- Turns with a cradle's faceplate. It carries 600 A of welding return back through the carriage plate, clear of the main bearing, and lets cables through its middle.
- Datum: the carriage plate's face toward the cradle; plus is toward the cradle.
- Carriage plate: -40 to 0 mm, with a 112 mm hole that must not be touched.
- Faceplate: 74 to 124 mm, bored 100, with four M12 threads on a 136 mm circle in its front.
- Copper slip ring: bore 90, outside 140, from -105 to -51 mm, a tight fit.
- End fitting at -105 mm: a 50 mm spigot up to 20 long, and two M4 screws on a 70 mm circle.
- Cables of 14 and 9 mm, twisting by 185 degrees each way.
- Twelve a year.

The slip ring is wider than the hole in the carriage plate, so it can't go through with the spindle. The spindle therefore enters from the cradle's side, and the ring is pressed on from behind. That sets the steps: a flange 170 x 15 mm on the faceplate's front, a 99.94 mm body, and a 90.1 mm seat that ends at a shoulder for the ring.

The body clears the carriage plate by 6 mm all round, so no current strays there. A 50 mm bore runs right through, for the cables and the end fitting's spigot.

The thinnest section is still 4,400 mm2. At 600 A that is 0.14 A/mm2, so C45 does and copper isn't needed. All of it is round and is turned. Four 13.5 mm holes and two M4 threads, 16 mm deep, are then drilled in a jig.

CAD program (FreeCAD, mm):

```python
"""Spindle."""

import math
import FreeCAD as App
import Part
from FreeCAD import Vector

CLEAR = {4: 4.5, 6: 6.6, 8: 9, 10: 11, 12: 13.5, 16: 17.5, 20: 22, 24: 25}
SHRINK = 0.1  # interference of the copper slip ring on its seat
RING_H = 80
RING_SEAT = 3
FACEPLATE_T = 50
FACEPLATE_W = RING_H - 2 * RING_SEAT + FACEPLATE_T  # its front
SPINDLE_D, SPINDLE_BORE, SPINDLE_FLANGE_D, SPINDLE_FLANGE_T, SPINDLE_PCD, SPINDLE_END = 100, 50, 170, 15, 136, -105
EARTH_RING, BRUSH_W = (90, 140, 54), -78


def polar(r, degrees):
    return (r * math.cos(math.radians(degrees)), r * math.sin(math.radians(degrees)))


def bolt_circle(pcd, count, start=0):
    return [polar(pcd / 2, start + 360 * k / count) for k in range(count)]


def chamfered(profile):
    """The corners (r, 0, z) of a profile given as (diameter, z) or (diameter, z, chamfer)."""
    corners, points = [Vector(p[0] / 2, 0, p[1]) for p in profile], []
    for k, (given, corner) in enumerate(zip(profile, corners)):
        near = (corners[k - 1], corners[(k + 1) % len(corners)])
        points += [corner + (n - corner).normalize() * given[2] for n in near] if len(given) > 2 else [corner]
    return points


def half_section(profile):
    points = chamfered(profile)
    return Part.Face(Part.makePolygon(points + [points[0]]))


def bore(shape, d, start, end, centres):
    """Bores along Z, between two heights."""
    return shape.cut([Part.makeCylinder(d / 2, end - start, Vector(x, y, start)) for x, y in centres])


SPINDLE_BOLTS = bolt_circle(SPINDLE_PCD, 4, 45)
EARTH_RING_W = BRUSH_W + EARTH_RING[2] / 2
SPINDLE = [(SPINDLE_BORE, SPINDLE_END, 1), (EARTH_RING[0] + SHRINK, SPINDLE_END, 1), (EARTH_RING[0] + SHRINK, EARTH_RING_W), (SPINDLE_D - 0.06, EARTH_RING_W, 1),
           (SPINDLE_D - 0.06, FACEPLATE_W), (SPINDLE_FLANGE_D, FACEPLATE_W, 1), (SPINDLE_FLANGE_D, FACEPLATE_W + SPINDLE_FLANGE_T, 1),
           (SPINDLE_BORE, FACEPLATE_W + SPINDLE_FLANGE_T, 2)]
STUB_SCREWS = bolt_circle(70, 2)
STUB_TAP_DEPTH = 16

spindle = half_section(SPINDLE).revolve(Vector(0, 0, 0), Vector(0, 0, 1), 360)
spindle = bore(spindle, CLEAR[12], FACEPLATE_W, FACEPLATE_W + SPINDLE_FLANGE_T, SPINDLE_BOLTS)
spindle = bore(spindle, 4, SPINDLE_END, SPINDLE_END + STUB_TAP_DEPTH, STUB_SCREWS)

result = spindle
Part.show(result)
```
